- Job: give a hand-turned load deck four locked positions, a quarter turn apart.
- Datum: the swivel axis, and the top face of the fixed race on which this part lies.
- Twelve M10 button-head screws on a 270 circle clamp race and part together. Their heads are 17.5 across and 5.5 high.
- A hub 226 across turns in the middle. Its rubber seal runs on this part's upper face at about 240 diameter.
- The deck's plate turns 15 above the datum face.
- A sprung bolt, 20 in diameter, points at the axis, 4 above the datum face. It moves 15 inward to lock and rides on the part's edge between locks.
- The bolt's bush and the deck's beams start at radius 190.
- Locked, the bolt pushes sideways with 2.3 kN at radius 175.
- Rain and grit; 150 a year.

The part is a flat ring, so I laser-cut it from 8 mm S355 and zinc plate it. The height decides the thickness: 8 mm plus a 5.5 head leaves 1.5 mm under the turning plate. It also puts the ring's middle level with the bolt's axis.

The outside diameter is 364, which leaves 8 mm to the beams and bush and gives the bolt a long lever. Four notches, 20.6 wide and 16 deep, take the 20 bolt with little play and let it travel its full 15. The bolt's push is only 2,300 / (13 x 8) = 22 MPa over the flank it covers. A round bolt touches along a line, though, so the flank will bed in slightly.

The 230 bore clears the hub by 2 mm all round. Between the bore and the screw heads remains a flat band 11 mm wide, on which the seal runs. The screws pass through 11 mm holes.

The model, in CadQuery:

```python
"""Index ring."""

import math
import cadquery as cq

INDEX_D, INDEX_BORE, INDEX_T, NOTCH_DEPTH = 364, 230, 8, 16
LOCK_D = 20
CLEAR = {3: 3.4, 4: 4.5, 5: 5.5, 6: 6.6, 8: 9, 10: 11, 12: 13.5, 16: 17.5}
SLEW_N = 12  # clamping screws
SLEW_PCO = 270  # diameter of the screws' circle


def circle_of(diameter, count, start=0):
    return [(diameter / 2 * math.cos(math.radians(start + 360 * k / count)), diameter / 2 * math.sin(math.radians(start + 360 * k / count))) for k in range(count)]


OUTER_RING_HOLES = circle_of(SLEW_PCO, SLEW_N)

notches = (
    cq.Workplane("XY")
    .polarArray(INDEX_D / 2, 0, 360, 4)
    .rect(2 * NOTCH_DEPTH, LOCK_D + 0.6)
    .extrude(INDEX_T)
    .edges("|Z")
    .fillet(3)
)

ring = (
    cq.Workplane("XY")
    .circle(INDEX_D / 2)
    .circle(INDEX_BORE / 2)
    .pushPoints(OUTER_RING_HOLES)
    .circle(CLEAR[10] / 2)
    .extrude(INDEX_T)
    .cut(notches)
)

result = ring
```
